Water jets must not get under the metal foot of a cable socket where it is screwed to the lid of a motor's electronics box (IP65). The foot is 66 × 23 mm with 2.5 mm corners and has a central opening of 38 × 14, matched by one in the lid. Two round pads, 6 mm across and 24 mm either side of the centre, carry two M3 screws and hold foot and lid 0.8 mm apart. The seal fills that gap, stays in place for the motor's life and sees oil mist and cleaning water. 6,000 are needed a year.

The gap is fixed by metal, so the free thickness alone sets the squeeze. Sheet of 1 mm pressed to 0.8 gives 20 %, enough for solid rubber to seal, but too much for the screws. NBR of 60 Shore A needs some 3.5 MPa for it in the narrow bands and more at the wide ends, so over 3 kN on the seal's 920 mm², and two M3 screws of class 4.8 pull about 2 kN. Solid rubber would hold the foot off its pads. So the seal is of soft closed-cell NBR sponge, 1.5 mm thick (`GASKET_FREE = 1.5`): pressed to 0.8 that is 47 %, and takes only about 0.2 MPa, or 0.2 kN. NBR stands oil and water.

The outline is that of the foot, with the opening cut to the same 38 × 14. That leaves a band 4.5 mm wide along the long sides, the narrowest way for water. The two holes are 6.4 mm, 0.2 clear of the pads all round, so no rubber is caught under them and the screws clamp metal only.

A flat shape with no features in its thickness is cut from sheet on a steel-rule die, with no mould to make.

The part in FreeCAD (millimetres):

```python
"""Collar gasket."""

import FreeCAD as App
import Part
from FreeCAD import Vector

GASKET_FREE = 1.5  # soft closed-cell NBR sponge, as cut; the pads let it be pressed to 0.8
FRAME_L = 66
FRAME_W = 23
SOCKET_WINDOW, SOCKET_SCREW, COLLAR_PAD = (38, 14), 24, 6


def rounded_plate(length, width, radius, thickness):
    plate = Part.makeBox(length, width, thickness, Vector(-length / 2, -width / 2, -thickness / 2))
    corners = [e for e in plate.Edges if abs(e.CenterOfMass.z) < 1e-6]
    return plate.makeFillet(radius, corners)


def discs(places, diameter, thickness):
    return [Part.makeCylinder(diameter / 2, thickness, Vector(x, y, -thickness / 2)) for x, y in places]


def collar_gasket(thickness):
    seal = rounded_plate(FRAME_L, FRAME_W, 2.5, thickness)
    seal = seal.cut(rounded_plate(*SOCKET_WINDOW, 2, thickness + 2))
    for disc in discs([(-SOCKET_SCREW, 0), (SOCKET_SCREW, 0)], COLLAR_PAD + 0.4, thickness + 2):
        seal = seal.cut(disc)
    return seal


thickness = GASKET_FREE

result = collar_gasket(thickness)
Part.show(result)
```
